- A sliding guide on a box-carrying robot needs a fixed end stop for both directions, in case its position control fails.
- The post stands on an 8 mm aluminium plate, which can be tapped M6.
- The guide's foot is a 4 mm steel plate that slides 28 to 32 mm above that plate. It will have a round-ended slot cut to suit the post, to give 40 mm of travel.
- Force on the stop: up to 1200 N, at 15 mm/s.
- A drive nut's flank passes 26 mm from the post's centre.
- Two guides a robot, 100 posts a year.

One post inside the slot stops the guide at both ends, so it only needs to be round, stiff and firmly seated. It is a plain sleeve, 20 mm outside and 33 mm long, with a 6.6 mm bore for an M6 screw into the plate. It reaches 1 mm above the sliding foot, so the slot's full edge always meets it.

The push acts about 30 mm up: 1200 N x 30 mm = 36 N m. Tipping over the edge of the 20 mm base, that takes 36 / 0.010 = 3.6 kN of screw preload. Sliding takes more: the screw has play in the bore, so only friction holds the post sideways, and at a coefficient of 0.15 that needs 1200 / 0.15 = 8 kN. An M6 screw of class 8.8, tightened to 10 N m, gives about 9 kN, which is enough with little to spare. Should the post slip all the same, it shifts by no more than the play of 0.6 mm and then bears on the screw.

With a 20 mm post, a 60 mm slot leaves the 40 mm of travel. The drive nut clears the post by 16 mm.

Free-cutting bright bar already has a good outside, so the lathe only drills and parts it. It is then blackened.

The part in build123d (millimetres):

```python
"""Stop post. Stands in a slot of the slide's foot, beside the lead nut."""

from build123d import *

STOP_POST = (20, 33)
CLEAR = {3: 3.4, 4: 4.5, 5: 5.5, 6: 6.6, 8: 9}


def outline(corners):
    """A sketch through corners (u, v) or (u, v, radius)."""
    with BuildSketch() as sketch:
        Polygon(*[corner[:2] for corner in corners], align=None)
        for u, v, radius in (corner for corner in corners if len(corner) == 3 and corner[2]):
            fillet(sketch.vertices().sort_by_distance((u, v, 0))[0], radius)
    return sketch.sketch


def rect(u0, u1, v0, v1, radius=0):
    return [(u0, v0, radius), (u1, v0, radius), (u1, v1, radius), (u0, v1, radius)]


def turned(profile, mode=Mode.ADD):
    """Revolves corners (radius, z) about z."""
    revolve(Plane.XZ * outline(profile), Axis.Z, mode=mode)


def sleeve(bore, outside, length):
    with BuildPart() as ring:
        turned(rect(bore / 2, outside / 2, 0, length))
    return ring.part


result = sleeve(CLEAR[6], *STOP_POST)
```
